Shaft of a 16 Nm servo motor. Datum: flange face, z toward the rear.

- Customer's coupling: 32 k6, z = -58 to 0, M12 centre thread.
- Ball bearings: bore 35 mm at z = 12.5 to 29.5; bore 25 mm at z = 198 to 213, held by a 0.3 mm shim and a 1.2 mm circlip. Both inner rings sit tight.
- Rotor core with end discs: bore 43 mm, z = 43 to 127, pushed on from the front.
- Brake hub: bore 30 mm, z = 151 to 179, on a 0.5 mm shim, with a key 8 x 7 x 20; pushed on from the rear.
- Encoder: 1:10 taper, 9.25 mm at z = 220, drawn in by an M5 screw.
- Loads: 1500 N radially at z = -29, 50 Nm peak, 6000 rpm.
- Rotor gap 0.7 mm.
- 10,000 a year.

Every seat is round and the steps are modest, so the shaft is turned from C45 bar. The seats are then ground between centres, and the encoder's cone is ground true to them.

The diameter rises from both ends to a 48 mm collar at z = 127, so each part slides over smaller seats and stops at its own shoulder. The core's seat is knurled and 0.04 mm over its bore; the journals are 0.012 mm over theirs. The hub's seat has 0.03 mm of grip as well as the key.

Worst bending is at the front bearing: 1500 N × 50 mm = 75 Nm, or 18 MPa in 35 mm. Stiffness matters more than strength, and the shaft bows by less than 0.01 mm (M L² / 15.6 E I, at 42 mm across) in a 0.7 mm gap. The encoder's cone starts 2 mm inside a 60° centre, so the tailstock never touches it.

The model, in OpenSCAD:

```openscad
// Shaft.

$fn = 96;
eps = 0.01;

LEAD_IN = 0.5;
TAP_DRILL = [[2.5, 2.05], [3, 2.5], [4, 3.3], [5, 4.2], [6, 5], [12, 10.2], [20, 18.5]];
DRILL_POINT = 140;
CENTRE_M = 12;
ENCODER_M = 5;
SEAT_GRIP = 0.012;
FRONT_L = 45;
STACK_L = 80;
STACK_END = FRONT_L + STACK_L;
FRONT_BORE = 35;
FRONT_W = 17;
CLIP_Z = 6.5;
CLIP_T = 2.5;
SHIM_T = 1;
WAVE_ROOM = 2.5;
SHIM_Z = CLIP_Z + CLIP_T;
FRONT_BEARING_Z = SHIM_Z + SHIM_T + WAVE_ROOM;
FRONT_SHOULDER = FRONT_BEARING_Z + FRONT_W;
DISC_T = 2;
COLLAR_Z = STACK_END + DISC_T;
CORE_BORE = 43;
CORE_GRIP = 0.04;
REAR_BORE = 25;
REAR_W = 15;
BRAKE_SEAT = 69;
REAR_SEAT = 73;
SHAFT_CLIP_T = 1.2;
SHAFT_GROOVE_D = 23.9;
SHAFT_GROOVE_W = 1.3;
END_SHIM_T = 0.3;
BRAKE_L = 30;
BRAKE_GAP = 0.3;
ARMATURE_T = 6;
LEAF_T = 0.5;
BRAKE_HUB_BORE = 30;
BRAKE_HUB_L = 28;
BRAKE_FLANGE_T = 6.2;
BRAKE_GRIP = 0.03;
// DIN 6885 A
KEY_W = 8;
KEY_H = 7;
KEY_L = 20;
KEY_DEPTH = 4;
BRAKE_Z = STACK_END + BRAKE_SEAT - BRAKE_L;
ARMATURE_Z = BRAKE_Z - BRAKE_GAP - ARMATURE_T;
BRAKE_HUB_Z = ARMATURE_Z - LEAF_T - BRAKE_FLANGE_T;
BRAKE_SHIM_T = 0.5;  // DIN 988, picked in steps of 0.1 to set the brake's gap
BRAKE_SHOULDER = BRAKE_HUB_Z - BRAKE_SHIM_T;
KEY_Z = BRAKE_HUB_Z + BRAKE_HUB_L / 2;
END_D = 32;
END_L = 58;
END_CHAMFER = 1.5;
CENTRE_MOUTH = 18;
CENTRE_D = 13;
CENTRE_DEPTH = 9.5;
CENTRE_THREAD = 28;
CENTRE_DRILLED = 34;
NECK_D = 42;
COLLAR_D = 48;
COLLAR_L = 4;
WAIST_D = 38;
SPACER_D = 29.6;
SHAFT_END = 222;
// encoder cone 1:10
TAPER_D = 9.25;
TAPER_L = 10;
TAPER = 0.1;
TAPER_DRILL = 7.5;
TAPER_THREAD = 22;
TAPER_DRILLED = 25;
TAPER_SUNK = 2;  // behind a 60 degree centre, which keeps the tailstock off it
TAPER_Z = SHAFT_END - TAPER_SUNK;
REAR_BEARING_Z = STACK_END + REAR_SEAT;
REAR_SHIM_Z = REAR_BEARING_Z + REAR_W;
REAR_CLIP_Z = REAR_SHIM_Z + END_SHIM_T;

function slope(length, angle) = length * tan(angle);

function point_length(diameter) = slope(diameter / 2, 90 - DRILL_POINT / 2);

module band(bore, outside, start, end) {
    rotate_extrude()
        translate([bore / 2, start])
            square([(outside - bore) / 2, end - start]);
}

// A blind tapped hole below z = 0.
module tapped_hole(size, thread, drilled) {
    core = lookup(size, TAP_DRILL);
    rotate_extrude()
        polygon([
            [0, eps], [size / 2, eps], [size / 2, -thread], [core / 2, -thread],
            [core / 2, -drilled], [0, -drilled - point_length(core)]
        ]);
}

// [radius, z] from the drive end up to the collar.
function shaft_front() =
    let (
        end = END_D / 2,
        journal = (FRONT_BORE + SEAT_GRIP) / 2,
        neck = NECK_D / 2,
        seat = (CORE_BORE + CORE_GRIP) / 2
    ) [
        [end - END_CHAMFER, -END_L],
        [end, END_CHAMFER - END_L],
        [end, 0],
        [journal - LEAD_IN, 0],
        [journal, LEAD_IN],
        [journal, FRONT_SHOULDER],
        [neck, FRONT_SHOULDER],
        [neck, FRONT_L - DISC_T - 3],
        [seat, FRONT_L - DISC_T - 1],
        [seat, COLLAR_Z],
        [COLLAR_D / 2, COLLAR_Z]
    ];

// [radius, z] from the collar up to the encoder end.
function shaft_rear() =
    let (
        journal = (REAR_BORE + SEAT_GRIP) / 2,
        spacer = SPACER_D / 2,
        seat = (BRAKE_HUB_BORE + BRAKE_GRIP) / 2,
        hub_end = BRAKE_HUB_Z + BRAKE_HUB_L
    ) [
        [COLLAR_D / 2, COLLAR_Z + COLLAR_L],
        [WAIST_D / 2, COLLAR_Z + COLLAR_L],
        [WAIST_D / 2, BRAKE_SHOULDER],
        [seat, BRAKE_SHOULDER],
        [seat, hub_end],
        [spacer, hub_end + 1],
        [spacer, REAR_BEARING_Z],
        [journal, REAR_BEARING_Z],
        [journal, SHAFT_END - 1],
        [journal - 1, SHAFT_END]
    ];

module centre() {
    cone = slope((CENTRE_MOUTH - CENTRE_D) / 2, 60);
    translate([0, 0, -END_L]) {
        mirror([0, 0, 1])
            tapped_hole(CENTRE_M, CENTRE_THREAD, CENTRE_DRILLED);
        rotate_extrude()
            polygon([
                [0, -eps], [CENTRE_MOUTH / 2, -eps], [CENTRE_MOUTH / 2, 0],
                [CENTRE_D / 2, cone], [CENTRE_D / 2, CENTRE_DEPTH], [0, CENTRE_DEPTH]
            ]);
    }
}

module encoder_seat() {
    floor_z = TAPER_Z - TAPER_L;
    mouth = TAPER_D / 2 + slope(TAPER_SUNK, 30);
    translate([0, 0, SHAFT_END])
        tapped_hole(ENCODER_M, TAPER_THREAD, TAPER_DRILLED);
    rotate_extrude()
        polygon([
            [0, SHAFT_END + eps], [mouth, SHAFT_END + eps], [mouth, SHAFT_END],
            [TAPER_D / 2, TAPER_Z],
            [(TAPER_D - TAPER * TAPER_L) / 2, floor_z],
            [TAPER_DRILL / 2, floor_z],
            [0, floor_z - point_length(TAPER_DRILL)]
        ]);
}

module keyway() {
    translate([0, BRAKE_HUB_BORE / 2 - KEY_DEPTH, KEY_Z])
        rotate([-90, 0, 0])
            hull()
                for (side = [-1, 1])
                    translate([0, side * (KEY_L - KEY_W) / 2, 0])
                        cylinder(d = KEY_W, h = KEY_H);
}

difference() {
    rotate_extrude()
        polygon(concat([[0, -END_L]], shaft_front(), shaft_rear(), [[0, SHAFT_END]]));
    centre();
    // Centre, cone and thread for the encoder, circlip groove, keyway for the brake hub
    encoder_seat();
    band(SHAFT_GROOVE_D, SPACER_D, REAR_CLIP_Z + SHAFT_CLIP_T - SHAFT_GROOVE_W, REAR_CLIP_Z + SHAFT_CLIP_T);
    keyway();
}
```
